A hand lever on top of an ankle actuator sets a mechanical lock, and this piece turns the lever's 90 degrees into the lift of a sprung pin. Heights are from the underside of an aluminium cap 2.3 mm thick, bored 8.1 mm for the spindle. The lever above the cap has a socket 5.6 mm across flats that ends at +5.0, and a screw from above. The room under the cap is 31 mm across.

The steel pin stands 11 mm from the spindle's axis. It is 4.16 mm thick, with a 7 mm head whose underside slopes at 30 degrees. It must fall by about 1.8 mm to lock, and be drawn out against about 40 N. On the far side a magnetic sensor's two screw heads, 4 mm across, stand 9 mm behind the axis and 7 mm to each side, up to −2.6; the bed under the pin's side is at −4.0. The lever must stay where it is put, and water stay out. We make 200 a year.

The pin hangs by its head in a curved slot, 4.4 mm wide on an 11 mm radius, so the cam can lift it as well as let it fall. A 120 degree countersink at each end matches the head's slope. The wide one, 11.5 mm at its mouth, lets the pin drop to lock. The other, 5.4 mm, holds it 1.76 mm higher and acts as a detent.

The plate is a 2.7 mm thick sector of 144 degrees, not a full disc, because a disc would hit the sensor's screw heads as it turned.

Brass slides well on the steel pin and in the aluminium cap, and leaves the magnetic sensor undisturbed. The 8 mm spindle is turned in one with the plate on a stub of bar, which then holds the piece while slot and seats are milled. A groove takes an O-ring, which seals the spindle and whose drag steadies the lever. Flats 5.5 mm apart and an M2.5 hole carry the lever.

The model, in build123d:

```python
"""Lock cam. The pin hangs in the slot by its conical head. In the deep seat it is free to fall and lock; the cam lifts it out of there, and the shallow seat is a detent. Z points up, and the cap's underside lies at Z = 158.7."""

import math
from build123d import *

LEVER_THROW = 90
CAP_TOP = 161
CAP_CEILING = 158.7
CAM_BED = 154.7
SPINDLE_D = 8
SPINDLE_FLATS = 5.5
SPINDLE_TOP = 163.7
LOCK_R = 11
CAM_Z, CAM_FACE, CAM_TOP, CAM_R, CAM_HUB_R, CAM_SECTOR = CAM_BED + 0.1, 157.5, CAP_CEILING - 0.05, 15.2, 4.6, 72
CAM_SLOT, CAM_SEATS, HEAD_SLOPE = 4.4, (5.4, 11.5), math.tan(math.radians(30))  # the mouths of the pin's two seats, unlocked and locked, are countersinks of 120 degrees
CAM_OUT = [(CAM_R, CAM_Z), (CAM_R, CAM_FACE), (CAM_HUB_R, CAM_FACE), (CAM_HUB_R, CAM_TOP), (SPINDLE_D / 2, CAM_TOP), (SPINDLE_D / 2, SPINDLE_TOP - 0.3), (SPINDLE_D / 2 - 0.3, SPINDLE_TOP)]
CAM_GROOVES = [(159.3, 1.3, 6.5)]
CAM_HOLE_Z = 157.7
LEVER_Z = CAP_TOP + 0.1


def rounded(points):
    """A face through an outline's corners, each with its radius."""
    corners = [Vector(p[0], p[1]) for p in points]
    edges, ends = [], []
    for k, p in enumerate(points):
        at, radius = corners[k], p[2] if len(p) > 2 else 0
        back, on = (corners[k - 1] - at).normalized(), (corners[(k + 1) % len(points)] - at).normalized()
        half = math.radians(back.get_angle(on)) / 2
        if radius and half < math.pi / 2 - 1e-4:
            reach = radius / math.tan(half)
            crest = at + (back + on).normalized() * (radius / math.sin(half) - radius)
            ends.append((at + back * reach, crest, at + on * reach))
        else:
            ends.append((at, None, at))
    for (start, crest, end), after in zip(ends, ends[1:] + ends[:1]):
        if crest is not None:
            edges.append(Edge.make_three_point_arc(start, crest, end))
        if (after[0] - end).length > 1e-6:
            edges.append(Edge.make_line(end, after[0]))
    face = Face(Wire(edges))
    return face if face.normal_at().Z > 0 else -face


def oblong(u0, v0, u1, v1, radius=0):
    return [(u0, v0, radius), (u1, v0, radius), (u1, v1, radius), (u0, v1, radius)]


def prism(points, plane, start, end, floor_r=0):
    """An outline drawn out along the plane's normal; floor_r rounds the edges at its start."""
    with BuildPart() as part:
        with BuildSketch(plane.offset(start)):
            add(rounded(points))
        extrude(amount=end - start)
        if floor_r:
            fillet(part.faces().sort_by(Axis(plane.origin, plane.z_dir * (end - start)))[0].edges(), floor_r)
    return part.part


def turned(outside, inside=(), grooves=(), inner_grooves=()):
    """A body of revolution about Z from (radius, z) profiles; a groove is (from z, width, diameter)."""
    inside = inside or [(0, outside[0][1]), (0, outside[-1][1])]
    with BuildPart() as part:
        with BuildSketch(Plane.XZ):
            add(rounded([*outside, *reversed(inside)]))
            for z, width, d in grooves:
                add(rounded(oblong(d / 2, z, 50, z + width)), mode=Mode.SUBTRACT)
            for z, width, d in inner_grooves:
                add(rounded(oblong(0, z, d / 2, z + width)), mode=Mode.SUBTRACT)
        revolve(axis=Axis.Z)
    return part.part


def drilled(at, way, d, depth, mouth=0, point=False):
    """The room of a hole that starts at a point: with a chamfered mouth, and a flat floor or a drill's point."""
    wall = [(d / 2 + mouth, 0), (d / 2, mouth)] if mouth else [(d / 2, 0)]
    floor = [(d / 2, depth), (0, depth + (0.18 * d if point else 0))]
    with BuildPart() as part:
        with BuildSketch(Plane.XZ):
            add(rounded([(0, 0), *wall, *floor]))
        revolve(axis=Axis.Z)
    return part.part.moved(Plane(at, z_dir=way).location)


def polar(radius, angle, z=0):
    return Vector(radius * math.cos(math.radians(angle)), radius * math.sin(math.radians(angle)), z)


SIDES = (-1, 1)


def cam_plan():
    """The cam's sector, round its hub."""
    with BuildSketch() as plan:
        Circle(CAM_R)
        add(rounded([(0, 0), *[tuple(polar(3 * CAM_R, 180 + a))[:2] for a in (-CAM_SECTOR, 0, CAM_SECTOR)]]), mode=Mode.INTERSECT)
        Circle(CAM_HUB_R)
        fillet(plan.vertices().sort_by_distance((0, 0, 0))[:2], 3)
    return plan.sketch


def cam_track():
    """The middle of the cam's slot, from the seat in which the pin is unlocked to that in which it is locked."""
    return [polar(LOCK_R, 180 + a) for a in (-LEVER_THROW / 2, 0, LEVER_THROW / 2)]


with BuildPart() as cam:
    add(turned(CAM_OUT, grooves=CAM_GROOVES))
    with BuildSketch(Plane.XY.offset(CAM_Z)):
        add(cam_plan())
        SlotArc(Edge.make_three_point_arc(*cam_track()), CAM_SLOT, mode=Mode.SUBTRACT)
    extrude(amount=SPINDLE_TOP - CAM_Z, mode=Mode.INTERSECT)
    for place, mouth in zip(cam_track()[::2], CAM_SEATS):
        with Locations(place):
            add(turned([(1, CAM_FACE - (mouth / 2 - 1) * HEAD_SLOPE), (mouth / 2, CAM_FACE)]), mode=Mode.SUBTRACT)
    for side in SIDES:
        add(prism(oblong(-6, side * SPINDLE_FLATS / 2, 6, side * 6), Plane.XY, LEVER_Z, SPINDLE_TOP), mode=Mode.SUBTRACT)
    add(drilled((0, 0, SPINDLE_TOP), (0, 0, -1), 2.5, SPINDLE_TOP - CAM_HOLE_Z, point=True), mode=Mode.SUBTRACT)

result = cam.part
```
